Design the pinion that drives a boom along a rack, 20 a year. Distances count from the gearbox's face toward the rack. The rack has module 4 and 20° teeth and lies from 160 to 200, with its pitch line 40 from the pinion's axis. A ball bearing, 40 × 80 × 18, sits in a housing from 131 to 149. On the other side of the face, the gearbox's hollow shaft is 120 long with a Ø28 bore and a keyway 8 wide; a washer with an M10 screw closes its far end. The drive is pushed into place through a Ø104 hole. Torque reaches 330 N m at 10 rpm, in both directions, in grinding dust.

The tooth force is 330 / 0.04 = 8.25 kN, or 8.8 kN along the line of pressure. Hung on the gearbox alone, 175 mm out, it would bend the Ø28 shaft to about 715 MPa. So the shaft runs in the bearing beside the teeth, where the Ø40 seat sees only about 50 MPa of bending.

Pinion and shaft are one piece of 42CrMo4, turned, hobbed, hardened at the teeth and ground at the seats. A separate pinion would need another key next to the bearing.

Twenty teeth put the pitch radius at 40, and their Ø88 tips pass the hole. They are 34 wide, 32 of it on the rack. An 8 mm collar of Ø48 parts the teeth from the bearing and ends 1 mm short of it. The neck is Ø39, so the bearing slides over it freely. The keyseat is 100 long, and the shaft ends 1 mm inside the hollow shaft, so that the washer draws it tight.

The part in CadQuery (millimetres):

```python
"""Traverse pinion. z = 0 is the free end of its teeth, 192 from the gearbox's face; +z runs toward the gearbox."""

import math
import cadquery as cq


def row(first, pitch, count):
    return [first + k * pitch for k in range(count)]


PITCH = {3: 0.5, 5: 0.8, 6: 1, 8: 1.25, 10: 1.5, 12: 1.75, 16: 2}
KEY = {25: 8, 28: 8, 35: 10, 38: 10, 42: 12}  # DIN 6885: the key's width by the shaft
KEYSEAT = {28: 4, 35: 5, 42: 5}  # and its seat's depth
end_thread_deep = 28
slip = 0.02  # play of a hub on its shaft, taken off the shaft
lead_in = 1
shallow_seat = 3
ground_seat = 0.5
backlash = 0.02  # of a module, off the teeth of pinion and rack alike: 0.04 in the mesh
WORM = {50: (60, 60, 84, 92, 85, 8, 40, 75), 75: (86, 86, 119, 120, 115, 8, 50, 112), 90: (103, 103, 135, 140, 130, 10, 60, 150), 110: (128, 128, 168, 155, 165, 10, 65, 180)}
PINION_SHAFT = {110: (42, 140, 130, (55, 100, 25), 122, 192), 75: (28, 100, 95, (40, 80, 18), 92, 138)}  # 22211 and 6208
pinion_collar = 8
bearing_sunk = 1
bearing_grip = 0.02
gear_module = 4
face_t = 20
bar_t = 30
lift_seat_x = face_t + bar_t - ground_seat
block_top = 70
boom_x = 425
boom_half_w = 120
rail_plate_t = 16
rail_plate_x = -boom_half_w - rail_plate_t
rail_seat_x = rail_plate_x + ground_seat
rack_size = 40
traverse_teeth = 20
traverse_pinion_w = 34
carriage_x = lift_seat_x + block_top - shallow_seat
adjuster_t = 15
traverse_flange_t = 12


def gear_outline(module, teeth, addendum=1.0, dedendum=1.25, thinner=backlash):
    """Involute teeth of 20 degrees, one of them centred on +x."""
    pitch_r, pressure = module * teeth / 2, math.radians(20)
    base_r, tip_r, root_r = pitch_r * math.cos(pressure), pitch_r + addendum * module, pitch_r - dedendum * module
    involute = lambda a: math.tan(a) - a
    half = lambda r: (math.pi / 2 - thinner) / teeth + involute(pressure) - involute(math.acos(min(base_r / r, 1)))
    at = lambda r, a: (r * math.cos(a), r * math.sin(a))
    steps = 6
    radii = [base_r + (tip_r - base_r) * (k / steps) ** 1.5 for k in range(steps + 1)]
    step, foot = 2 * math.pi / teeth, half(base_r)

    root_fillet = 0.5 * module  # as the hob leaves the roots
    fillet_top = math.sqrt((root_r + root_fillet) ** 2 - root_fillet**2)
    fillet_turn = math.asin(root_fillet / (root_r + root_fillet))

    outline = cq.Workplane("XY").moveTo(*at(fillet_top, -foot))
    for a in row(0, step, teeth):
        rising, falling = [at(r, a - half(r)) for r in radii], [at(r, a + half(r)) for r in reversed(radii)]
        outline = (
            outline.lineTo(*rising[0])
            .spline(rising[1:], includeCurrent=True)
            .threePointArc(at(tip_r, a), falling[0])
            .spline(falling[1:], includeCurrent=True)
            .lineTo(*at(fillet_top, a + foot))
            .tangentArcPoint(at(root_r, a + foot + fillet_turn), relative=False)
            .threePointArc(at(root_r, a + step / 2), at(root_r, a + step - foot - fillet_turn))
            .tangentArcPoint(at(fillet_top, a + step - foot), relative=False)
        )
    return outline.close()


def keyseat(d, at, length):
    """Closed keyseat (from, length) along the +x side of a shaft."""
    return (
        cq.Workplane("YZ", origin=(d / 2 - KEYSEAT[d], 0, 0))
        .center(0, at + length / 2)
        .slot2D(length, KEY[d], 90)
        .extrude(KEYSEAT[d])
    )


def spun(points):
    """Revolves an outline (radius, z) about the z axis."""
    return cq.Workplane("XZ").polyline(points).close().revolve(360, (0, 0, 0), (0, 1, 0))


def tapped(d, z, depth):
    """Blind thread from z downward; the drill goes two pitches deeper."""
    drill = d - PITCH[d]
    bottom = z - depth - 2 * PITCH[d]
    return spun([(0, z), (d / 2, z), (d / 2, z - depth), (drill / 2, z - depth), (drill / 2, bottom), (0, bottom - 0.3 * drill)])


traverse_neck = boom_x + rail_seat_x - rack_size - 2 - (carriage_x - adjuster_t - traverse_flange_t)


def pinion_shaft_line(size, width, neck):
    """The outline (radius, z) of a pinion's shaft, from the teeth to its end in the gearbox."""
    d, _, _, (bore, _, wide), *_ = PINION_SHAFT[size]
    seat = (bore + bearing_grip) / 2
    r, collar, shoulder = (d - slip) / 2, width + pinion_collar, width + neck
    past, end = collar + wide + 3 * bearing_sunk, shoulder + WORM[size][3] - 1
    return [(bore / 2 + 4, width), (bore / 2 + 4, collar), (seat, collar), (seat, past), (bore / 2 - 0.5, past + 2), (bore / 2 - 0.5, shoulder),
            (r, shoulder), (r, end - lead_in), (r - lead_in, end)]


def pinion_key(size, width, neck):
    """From, length: in the middle of the hollow shaft."""
    length = PINION_SHAFT[size][1]
    return width + neck + (WORM[size][3] - length) / 2, length


module = gear_module
teeth = traverse_teeth
width = traverse_pinion_w
size = 75
neck = traverse_neck
thread = 10

line = pinion_shaft_line(size, width, neck)
end = line[-1][1]

result = (
    gear_outline(module, teeth)
    .extrude(width)
    .union(spun([(0, width), *line, (0, end)]))
    .cut(keyseat(PINION_SHAFT[size][0], *pinion_key(size, width, neck)))
    .cut(tapped(thread, end, end_thread_deep))
)
```
